The rotor of an orbital hydraulic motor is wanted, 10,000 a year. Oil pressure rolls it round inside a ring of rollers, and a link takes off its turning.

- Rollers: seven, 21.97 mm in diameter, centred on 41 mm radius. The rotor's centre circles 3.5 mm from the ring's centre, and it must touch or nearly touch every roller all the way round.
- Side plates: 11.20 mm apart, with 35 mm central bores; 0.05 mm total end play.
- Link: 12 involute teeth, module 2.5, 25°, 3.6 mm thick on the pitch circle at mid-length, flanks barrelled lengthwise to 35 mm radius, 34.5 mm over the tips, leaning 3.45°.
- The motor's oil, 57 L/min, also flows through the rotor's middle, past the link.
- 140 bar between neighbouring chambers; 223 N·m into the link.

Seven rollers call for six lobes. The flank follows from the motion: the rollers' centres trace an epitrochoid about the rotor, and the flank lies one nominal roller radius, 11 mm, inside it. That gives 33.5 mm radius at the lobes and 26.5 mm in the hollows. The rollers, 0.03 mm under 22 mm, provide the running play.

Rolling contact under pressure needs hardness in depth, so I use 100Cr6, hardened through. Lobes are milled and the spline broached first; faces and lobes are ground afterwards. The thickness is 11.15 mm.

The socket's tooth spaces are 3.9 mm wide against 3.6 mm teeth. Leaning, a barrelled tooth takes up 3.6 + 35 × tan² 3.45° = 3.73 mm, so the link can lean; straight teeth would jam. Its teeth would block the oil, so I deepen all twelve roots with slots 3 mm wide, out to 19 mm radius. At least 7.5 mm of steel remains to the hollows. Over the plates' bores the sealing width never falls below 26.5 - 3.5 - 17.5 = 5.5 mm.

The model, in CadQuery:

```python
"""Rotor."""

from math import acos, cos, degrees, radians, sin, tan
import cadquery as cq

STATOR_T = 11.2
ROLLERS = 7
ROLLER_D = 22
ROLLER_R = 41
OFFSET = 3.5
ROTOR_END_PLAY = 0.05  # as made; the bolts that clamp the side plates together take up about half of it
ROTOR_T = STATOR_T - ROTOR_END_PLAY
OIL_SLOT_W, OIL_SLOT_R = 3, 19  # deepened spline roots pass the oil
LINK_SPLINE = (12, 2.5, 25)
SOCKET_MINOR_D, SOCKET_MAJOR_D, SOCKET_SPACE = 28, 35.6, 3.9


def polar(radius, angle):
    return radius * cos(radians(angle)), radius * sin(radians(angle))


def spline_section(teeth, module, pressure_angle, tooth, root_d, tip_d, height):
    """An involute spline whose teeth are that thick on the pitch circle."""
    pitch_r = module * teeth / 2
    base_r = pitch_r * cos(radians(pressure_angle))

    def involute(r):
        angle = acos(base_r / r)
        return tan(angle) - angle

    left = [polar(r, degrees(tooth / 2 / pitch_r + involute(pitch_r) - involute(r))) for r in (max(base_r, root_d / 2), pitch_r, tip_d / 2)]
    right = [(x, -y) for x, y in left]
    one = (
        cq.Workplane("XY")
        .moveTo(*right[0])
        .threePointArc(right[1], right[2])
        .threePointArc((tip_d / 2, 0), left[2])
        .threePointArc(left[1], left[0])
        .lineTo(0, 0)
        .close()
        .extrude(height)
    )
    section = cq.Workplane("XY").circle(root_d / 2).extrude(height)
    for i in range(teeth):
        section = section.union(one.rotate((0, 0, 0), (0, 0, 1), i * 360 / teeth))
    return section.rotate((0, 0, 0), (0, 0, 1), 180 / teeth)


def socket_section(height):
    oil_slots = (
        cq.Workplane("XY")
        .polarArray(OIL_SLOT_R - OIL_SLOT_W, 180 / LINK_SPLINE[0], 360, LINK_SPLINE[0])
        .slot2D(2 * OIL_SLOT_W, OIL_SLOT_W)
        .extrude(height)
    )
    return spline_section(*LINK_SPLINE, SOCKET_SPACE, SOCKET_MINOR_D, SOCKET_MAJOR_D, height).union(oil_slots)


def lobe_point(angle):
    """The rotor's flank: one roller radius inside the epitrochoid that the rollers' centres trace."""
    slow, fast = complex(*polar(ROLLER_R, angle)), complex(*polar(OFFSET, ROLLERS * angle))
    normal = slow + ROLLERS * fast
    point = slow + fast - ROLLER_D / 2 * normal / abs(normal)
    return point.real, point.imag


rotor = (
    cq.Workplane("XY")
    .spline([lobe_point(angle) for angle in range(360)], periodic=True, makeWire=True)
    .extrude(ROTOR_T)
    .cut(socket_section(ROTOR_T))
)

result = rotor
```
